The lower body side also works as frame: at full drive it carries 800 N lengthwise from its foot to the deck rail.

Positions are (rearward of mid-wheelbase, above ground). Threads wait in the rail at −350, 0, 330 and 630, 545 high (M5); in the tail at (678, 210) and (678, 420); and for hatch and sill at ±120, heights 132, 200 and 485 (M4). Wing standoffs, seat 7.1, go at (−368, 478), (−200, 440), (±172, 128), (200, 440), (655, 470), (660, 150).

Tyres of 400 mm turn about (±400, 200), move 40 up and down, and steer by up to 34° about an upright axis 65 inboard of their middle. A battery 200 wide and 152 high slides out sideways from 180 up; units above it, up to 400, must be reachable.

The nose ends at −387, the tail's face is at 695, the locker's underside at 560, the frame's underside at 100. Left and right mirror each other. Spray. 40 a year.

A flat sheet fits both sides, because the standoffs can be pressed in from either face. It is laser-cut from 2 mm 5052 and powder-coated.

The wheel arches have a radius of 232 about a point 25 above the axle, which leaves 17 mm over a tyre that has risen 40. Carried on down, that arc would close in to 199 mm from the axle at the lower edge, 6 mm from a dropped tyre. The arches therefore end plumb, 216 from the axle, and leave about 17. Both gaps are for wheels set straight; steering takes up to 3 mm from each, and the tyres still clear by 14.

The hatchway is 212 × 325 mm: 6 mm beside the battery, and high enough to reach the units above. It leaves an upright strip on each side, and these are the panel's weak place. Each takes 400 N and bends like a portal's leg. At the hatchway's lower corner that is 400 × 162 / 1,519 = 43 MPa, and about 45 at the nearby screw hole. 5052-H32 yields at about 190.

CAD program (CadQuery, mm):

```python
"""Side panel."""

import cadquery as cq


def pair(x, y):
    """A place and its mirror image across the middle."""
    return [(x, y), (-x, y)]


CLEAR = {3: 3.4, 4: 4.5, 5: 5.5, 6: 6.6, 8: 8.5, 10: 10.5, 12: 12.5}  # clearance drills
STANDOFF = {3: 4.2, 4: 7.1}
SHEET = 2
WHEELBASE = 800
DECK_Z = 560
TUBE = 30
BATTERY = (428, 200, 152)
BATTERY_Z = 180
FRONT, REAR = -385, 695  # ends of the locker and of the side panels
ARCH_R, ARCH_Z, SIDE_LOW = 230, 225, 105
ARCH_LEG = 216  # from the axle: behind the wings the side panels' arches end plumb, clear of a drooping tyre
FRONT_WING_SCREWS, REAR_WING_SCREWS = [(-368, 478), (-200, 440), (-172, 128)], [(172, 128), (200, 440), (655, 470), (660, 150)]
RAIL_SCREWS, TAIL_SCREWS = (-350, 0, 330, 630), [(678, 210), (678, 420)]
HATCH_TOP = 520
HATCH_SCREWS = pair(120, 200) + pair(120, 485)
SILL_SCREWS = pair(120, 132)


def rectangle(x0, x1, y0, y1):
    """A sheet-thick plate between the given sides."""
    return cq.Workplane("XY").box(x1 - x0, y1 - y0, SHEET, centered=False).translate((x0, y0, 0))


AXLES = [(-WHEELBASE / 2, ARCH_Z), (WHEELBASE / 2, ARCH_Z)]
HATCHWAY = (
    rectangle(-BATTERY[1] / 2 - 6, BATTERY[1] / 2 + 6, BATTERY_Z - 5, HATCH_TOP - 20)
    .edges("|Z")
    .fillet(4)
)

panel = rectangle(FRONT, REAR, SIDE_LOW, DECK_Z - 1)
panel = panel.cut(cq.Workplane("XY").pushPoints(AXLES).circle(ARCH_R + 2).extrude(SHEET))
for y, z in AXLES:
    panel = panel.cut(rectangle(y - ARCH_LEG, y + ARCH_LEG, SIDE_LOW, z))
panel = panel.cut(HATCHWAY)

screws = (
    (CLEAR[5], [(y, DECK_Z - TUBE / 2) for y in RAIL_SCREWS]),
    (CLEAR[4], HATCH_SCREWS + SILL_SCREWS + TAIL_SCREWS),
    (STANDOFF[4], FRONT_WING_SCREWS + REAR_WING_SCREWS),
)
for d, at in screws:
    panel = panel.cut(cq.Workplane("XY").pushPoints(at).circle(d / 2).extrude(SHEET))

result = panel
```
